- If the main seal of a liquid valve leaks, this part keeps the liquid from the springs and bearings behind it.
- Liquids: water, methanol and acetonitrile, at 4 to 80 °C. The wet side, at the front, is vented, so no pressure builds up.
- Shaft: 13.96 mm in diameter, stainless steel, turning 60° to and fro. Drag must stay low.
- Seat: a fixed 19.0 mm bore that ends at a front shoulder with a 16 mm opening. A bearing ring stands 3.1 mm behind that shoulder.
- An FKM O-ring, 15 mm inside with a 1.5 mm cord, is provided as a spring. The solvents must not reach it.
- Volume: 3,000 a year, one per valve.

With no pressure to push a lip against the shaft, the seal has to bring its own force. It is a U-shaped ring with an O-ring between its lips. The groove is 1.3 mm wide for a 1.5 mm cord, so the O-ring always pushes the lips apart.

PTFE resists all three liquids and drags little on the shaft. It creeps under load, and the rubber makes up for that. The lips' tips are also turned 0.18 mm oversize towards both the bore and the shaft.

The closed heel, 1 mm thick, faces the wet side and rests on the shoulder, which keeps the solvent off the O-ring. It grips the bore with 0.02 mm on the radius. That squeeze closes the heel's own hole by about as much, and at 80 °C the PTFE swells further inwards. A 14.0 mm hole, only 0.02 mm clear of the shaft on the radius, would let the heel rub as well as the inner lip and add drag. The hole is therefore 14.2 mm, which leaves about 0.1 mm on the radius once the heel is pressed in, room enough for the swelling.

The seal is 3 mm long in a 3.1 mm space. The groove is 2 mm deep and takes the whole cord, clear of the bearing ring. PTFE cannot be injection moulded like common plastics, so the ring is turned from rod, and its groove is cut on the same lathe with a narrow face-grooving tool.

The part in FreeCAD (millimetres):

```python
"""Isolation seal. A U-cup whose lips an O-ring presses on the bore and the shaft; they are drawn a little into both.

The wet side is vented, so the heel can face it and keep the O-ring out of the solvent.
z runs forward from the lips' tips; the heel's front face, at z = 3, rests on the shoulder."""

import FreeCAD as App
import Part
from FreeCAD import Vector

PRESS = 0.02
RING_BORE = 19
HEAD_D = 13.96
LIP_SEAL_L = 3
LIP_PRESS = 0.18
HEEL_PLAY = 0.12  # on the radius; pressing the heel into the bore takes about 0.02 of it
LIP_GROOVE = (1.3, 2)


def turned(*points):
    """A solid of revolution about z from its (radius, z) outline."""
    outline = [Vector(r, 0, z) for r, z in points]
    face = Part.Face(Part.makePolygon(outline + outline[:1]))
    return face.revolve(Vector(0, 0, 0), Vector(0, 0, 1), 360)


def sleeve(outer, bore, length):
    return Part.makeCylinder(outer / 2, length).cut(Part.makeCylinder(bore / 2, length))


LIP_GROOVE_R = (RING_BORE + HEAD_D) / 4
OUTER_LIP = [(RING_BORE / 2 + PRESS, LIP_SEAL_L), (RING_BORE / 2 + PRESS, LIP_GROOVE[1]), (RING_BORE / 2 + LIP_PRESS, 0)]
INNER_LIP = [(HEAD_D / 2 + HEEL_PLAY, LIP_SEAL_L), (HEAD_D / 2 + HEEL_PLAY, LIP_GROOVE[1]), (HEAD_D / 2 - LIP_PRESS, 0)]

seal = turned(*OUTER_LIP, *INNER_LIP[::-1])
seal = seal.cut(sleeve(2 * LIP_GROOVE_R + LIP_GROOVE[0], 2 * LIP_GROOVE_R - LIP_GROOVE[0], LIP_GROOVE[1]))

result = seal
Part.show(result)
```
